- Front of an oven's upper shell, round the chamber's mouth. It hangs the door and holds the latch's keeper; the vacuum does not load it.
- Datum, mm: chamber axis x 0, z 0; y back from the frame's face.
- Shell: side walls from y 55, outside x ±335, front flanges 22 wide; roof top z 340. Lower cabinet: top z -340.
- Gasket: outer edge 530 square, corner radius 72; needs 3.5 to grow when hot. Lagging starts at y 10.
- Trim: 4.2 mm tapping screws at z ±277, x 0, ±266; and at x ±277, z 0, ±178, ±198.
- Hinges, left side: pin x -343; M5 screws y 22.5, z ±238 and 28 above and below each.
- Keeper: M4 screws x 312, z -12 and 20; pull 300 N.
- Hinge and keeper screws bite in tapped steel plates, 5 thick, welded behind the frame's sheet.
- Door: about 29 kg, centred on x 0.
- Ethanol wipes. 300 a year.

Hinges and keeper must stay in line round a large hole, so I make the frame from one sheet, with all their holes cut in one laser run. It is 1.5 mm DC01, folded, and powder coated after welding.

The opening is 539 mm square with 76.5 mm corners, 4.5 mm outside the gasket all round. That leaves borders 65.5 mm wide at the sides, too limp when flat. The door pulls at the upper hinge, and presses on the lower, with 29 x 9.81 x 343 / 476 = 205 N. The sides are therefore folded back 55 mm, and their ends turn in by 16 mm. These lips stiffen the edge and lie on the side walls' flanges for spot welding.

The top also folds back 55 mm, to meet the roof. The bottom flange is only 9 mm deep, because the lagging begins at 10.

Hinge holes are 6 mm, clear of the M5 screws. The trim's tapping screws bite in 3.3 mm holes.

CAD program (CadQuery, mm):

```python
"""Front frame. Its face stands at y 85 here; the brief counts y from that face."""

import cadquery as cq

HALF, HEIGHT = 335, 1500
T = 1.5
PILOT = 3.3
CLEAR = 4.8
FRAME_Y, SEAM_Y = 85, 140
AXIS_Z, BORE, CORNER = 1160, 450, 32
WALL = 4
SKIN = BORE / 2 + WALL
GASKET_W = 28
GASKET_FOOT = 8
GROWTH = 3.5
TRIM_SEAM = 188
TRIM_SCREW = 277
DOOR_D = 70
HINGE_HOLE_Y, HINGE_HOLE_Z = 30, (-28, 0, 28)
HINGE_Z = 238
KEEPER_X = 312
KEEPER_Z = 4
KEEPER_SCREW = 16
BOTH = (-1, 1)

TOP = HEIGHT - AXIS_Z  # the frame's origin is on the oven's axis
LIP = 16


def block(x, y, z):
    return (
        cq.Workplane("XY", origin=(x[0], y[0], z[0]))
        .box(x[1] - x[0], y[1] - y[0], z[1] - z[0], centered=False)
    )


def span(half):
    return -half, half


def top_flange(leg):
    """Flange on the upper edge; the inside radius is T."""
    bend = (
        cq.Workplane("YZ")
        .moveTo(FRAME_Y, TOP - 3 * T)
        .lineTo(FRAME_Y, TOP - 2 * T)
        .tangentArcPoint((2 * T, 2 * T))
        .lineTo(FRAME_Y + leg, TOP)
        .lineTo(FRAME_Y + leg, TOP - T)
        .lineTo(FRAME_Y + 2 * T, TOP - T)
        .tangentArcPoint((-T, -T))
        .lineTo(FRAME_Y + T, TOP - 3 * T)
        .close()
        .extrude(HALF - 2 * T, both=True)
    )
    # closed corners: one flange laps the other's edge
    return bend.union(block(span(HALF - T - 0.2), (FRAME_Y + 2 * T, FRAME_Y + leg), (TOP - T, TOP)))


def side_flange():
    """Flange on the right edge, with a lip that turns inward."""
    bend = (
        cq.Workplane("XY")
        .moveTo(HALF - 3 * T, FRAME_Y)
        .lineTo(HALF - 2 * T, FRAME_Y)
        .tangentArcPoint((2 * T, 2 * T))
        .lineTo(HALF, SEAM_Y - 2 * T)
        .tangentArcPoint((-2 * T, 2 * T))
        .lineTo(HALF - LIP, SEAM_Y)
        .lineTo(HALF - LIP, SEAM_Y - T)
        .lineTo(HALF - 2 * T, SEAM_Y - T)
        .tangentArcPoint((T, -T))
        .lineTo(HALF - T, FRAME_Y + 2 * T)
        .tangentArcPoint((-T, -T))
        .lineTo(HALF - 3 * T, FRAME_Y + T)
        .close()
        .extrude(TOP - 2 * T, both=True)
    )
    return bend.union(block((HALF - T, HALF), (FRAME_Y + 2 * T, SEAM_Y - 2 * T), span(TOP)))


def front():
    """A workplane in x and z on the face that looks at the user."""
    return cq.Workplane("XZ", origin=(0, FRAME_Y, 0))


trim_screws = (
    [(x, s * TRIM_SCREW) for s in BOTH for x in (-266, 0, 266)]
    + [(s * TRIM_SCREW, 0) for s in BOTH]
    + [(s * TRIM_SCREW, a * TRIM_SEAM + b * 10) for s in BOTH for a in BOTH for b in BOTH]
)
keeper_screws = [(KEEPER_X, KEEPER_Z + s * KEEPER_SCREW) for s in BOTH]
hinge_screws = [
    ((DOOR_D + FRAME_Y) / 2 + HINGE_HOLE_Y, s * HINGE_Z + z) for s in BOTH for z in HINGE_HOLE_Z
]

# The chamber's outside outline, grown by `beyond`
beyond = GASKET_W + GASKET_FOOT + GROWTH + 1
mouth = (
    front()
    .rect(2 * (SKIN + beyond), 2 * (SKIN + beyond))
    .extrude(-T)
    .edges("|Y")
    .fillet(CORNER + WALL + beyond)
)

side = side_flange()
frame = (
    block(span(HALF - 2 * T), (FRAME_Y, FRAME_Y + T), span(TOP - 2 * T))
    .union(top_flange(9).mirror("XY"))
    .union(top_flange(SEAM_Y - FRAME_Y))
    .union(side.mirror("YZ"))
    .union(side)
    .cut(mouth)
    .cut(front().pushPoints(trim_screws).circle(PILOT / 2).extrude(-T))
    .cut(front().pushPoints(keeper_screws).circle(CLEAR / 2).extrude(-T))
    .cut(cq.Workplane("YZ", origin=(-HALF, 0, 0)).pushPoints(hinge_screws).circle(6 / 2).extrude(T))
)

result = frame
```
